Job: hold the camera in a drone's nose and let a fingertip tilt it from level to 40° down. Yearly need: 100,000.

Datum is the tilt axis, which runs across the craft. The camera is a block 8.5 mm square and 5.5 mm deep; its lens, 7 mm across, stands 1.5 mm forward of the block's front face, which sits 6 mm ahead of the axis, and its glass domes 0.5 mm further. It goes in from behind and is glued. Fixed cheeks face each other 17.6 mm apart, with 3.2 mm slots on the axis, open to the rear. Bulkheads close the slots from 8.9 mm either side of the middle outward. Rubber rings, 3 mm bore and 1 mm thick, go between housing and cheeks for friction and want about 20% squeeze. The opening in front ends 5.6 mm above the axis. Below, the chassis floor has an edge 4.2 mm behind the axis, at 4.6 to 5.5 mm depth. A child may push the lens with 50 N.

Tilt, friction and both end stops can come from one ABS moulding, parted through its pivots.

The box is 16 mm wide, so each side leaves 0.8 mm to the cheek and squeezes the 1 mm ring by a fifth. Pivots of 3 mm reach 10.1 mm from the middle. Under 50 N each takes 25 N about 1.5 mm from its root: 25 × 1.5 / 2.65 mm³ gives 14 MPa.

The top lies 5.6 mm above the axis and meets the opening's upper edge when level, so the camera cannot tilt up. A chin below gives a fingernail its hold. Its heel is 6.5 mm under the axis, and at 40° it has swung back 6.5 × sin 40° = 4.2 mm, where it meets the floor's edge.

The inside is open to the rear and drafted, and closes to 8.75 mm high at the front, a close fit on the camera block. The fit alone would let a push on the lens drive the camera out at the back, so glue holds it to the front wall: 50 N on the 33 mm² round the lens hole is 1.5 MPa, little for an epoxy. The lens looks through a 7.1 mm hole with a wide countersink in a raised ring.

The part in CadQuery (millimetres):

```python
"""Camera housing. Origin on its tilt axis, midway across; x runs across the craft, y up and z forward."""

import math
import cadquery as cq

DRAFT = 0.75
SLOPE = math.tan(math.radians(DRAFT))
CAMERA_GAP = 0.8
CAMERA_HALF, CAMERA_R, CAMERA_FRONT, CAMERA_BACK, CAMERA_CHIN = 8, 5.6, 7.2, 2.5, 6.5
LENS_D, LENS_RING = 7, 10.4
CAMERA_PIVOT = 3
CHEEK_Y = CAMERA_HALF + CAMERA_GAP


def stepped(x0, x1, y0, y1, *levels):
    """One rectangle taken through levels (z, inset), with flat faces."""
    across = [(x0 + by, z) for z, by in levels] + [(x1 - by, z) for z, by in reversed(levels)]
    upright = [(y0 + by, z) for z, by in levels] + [(y1 - by, z) for z, by in reversed(levels)]
    side = cq.Workplane("YZ", origin=(-20, 0, 0)).polyline(upright).close().extrude(40)
    return cq.Workplane("XZ", origin=(0, 20, 0)).polyline(across).close().extrude(40).intersect(side)


def drafted(x0, x1, y0, y1, z0, z1):
    """A rectangle at z0, drawn to z1; it narrows on the way."""
    return stepped(x0, x1, y0, y1, (z0, 0), (z1, abs(z1 - z0) * SLOPE))


def along_x(x0, x1, d):
    """A pin on a line parallel to x."""
    return cq.Workplane("YZ", origin=(x0, 0, 0)).circle(d / 2).extrude(x1 - x0)


def camera_room():
    half, r = CAMERA_HALF - 1.1, CAMERA_R - 1.1
    return drafted(-half, half, -r, r, -CAMERA_BACK - 1, CAMERA_FRONT - 1.2)


body = stepped(
    -CAMERA_HALF, CAMERA_HALF, -CAMERA_R, CAMERA_R,
    (-CAMERA_BACK, 0.1), (0, 0), (CAMERA_FRONT - 1, 0.06), (CAMERA_FRONT, 0.9),
)
chin = drafted(-3, 3, -CAMERA_CHIN, -CAMERA_R + 0.9, 0, CAMERA_FRONT + 0.8)  # chin for a fingernail; its heel is the tilt stop

ring_back, ring_front = CAMERA_FRONT - 0.5, CAMERA_FRONT + 0.6
ring_top_r = LENS_RING / 2 - (ring_front - ring_back) * math.tan(math.radians(15))
lens_ring = (
    cq.Workplane("XZ")
    .polyline([(0, ring_back), (LENS_RING / 2, ring_back), (ring_top_r, ring_front), (0, ring_front)])
    .close()
    .revolve(360, (0, 0, 0), (0, 1, 0))
)

housing = (
    body.union(chin)
    .union(lens_ring)
    .union(along_x(-CHEEK_Y - 1.3, CHEEK_Y + 1.3, CAMERA_PIVOT))
    .cut(camera_room())
)
housing = (
    housing.copyWorkplane(cq.Workplane("XY", origin=(0, 0, ring_front)))
    .pushPoints([(0, 0)])
    .cskHole(LENS_D + 0.1, LENS_D + 1, 120, depth=3)
)

result = housing
```
